- Job: give a walking robot's wire leg grip on tables and smooth floors, and cover the wire's cut end.
- Mates with a straight, round steel wire, 1.2 mm in diameter. Datum: the wire's end.
- The foot may grip the last 6 mm of wire. Its tip must lie 3 mm beyond the wire's end, as this sets the robot's height.
- The wire meets the floor at 26 to 70°, depending on the leg, and a few degrees flatter when the robot leans.
- Load: up to 0.93 N, with sideways friction at every step.
- It must go on by hand, and the wire must never come through.
- 18,000 a year.

Natural rubber grips smooth floors and stretches over the wire, so nothing else is needed to hold the foot. The bore is 0.9 mm for a 1.2 mm wire and 6 mm deep, with a mouth widened to 1.5 mm for easy starting. It ends on a 2 mm web that stops the wire. Below the web, the tip has a 1 mm deep hole.

The stem is 3.4 mm across, which leaves 1.1 mm of rubber round the wire. Its tip is rounded to 0.8 mm, because slanted legs stand on that edge.

At the top is a disc 9 mm across and 2 mm thick. It gives the fingers a 2.8 mm ledge to push against. If a leg leans flatter than about 22°, the disc's rim touches the floor too, so rubber still meets the table and not wire.

A two-plate mould parts at the disc's flat face, and a pin in the flat plate forms the bore.

CAD program (CadQuery, mm):

```python
"""Foot, drawn upside down: z = 0 is the disc's flat face, +z points to the tip, and the wire's end lies at z = 6."""

import cadquery as cq

FOOT_D, FOOT_DISC, FOOT_STEM, FOOT_H = 9, 2, 3.4, 9
FOOT_TIP_R, FOOT_EDGE_R = 0.8, 0.5
FOOT_BORE, FOOT_GRIP, FOOT_WEB = 0.9, 6, 2  # the wire is pushed home onto a web, which closes the bore above the hole in the tip

foot = (
    cq.Workplane("XY")
    .circle(FOOT_D / 2)
    .extrude(FOOT_DISC)
    .faces(">Z")
    .workplane()
    .circle(FOOT_STEM / 2)
    .extrude(FOOT_H - FOOT_DISC)
)
foot = foot.faces(">Z").edges().fillet(FOOT_TIP_R)
foot = foot.faces("|Z").faces(">Z[1]").edges().fillet(FOOT_EDGE_R)
foot = foot.faces("<Z").workplane().cskHole(FOOT_BORE, FOOT_BORE + 0.6, 90, depth=FOOT_GRIP)
foot = foot.faces(">Z").workplane().hole(FOOT_BORE, FOOT_H - FOOT_GRIP - FOOT_WEB)

result = foot
```
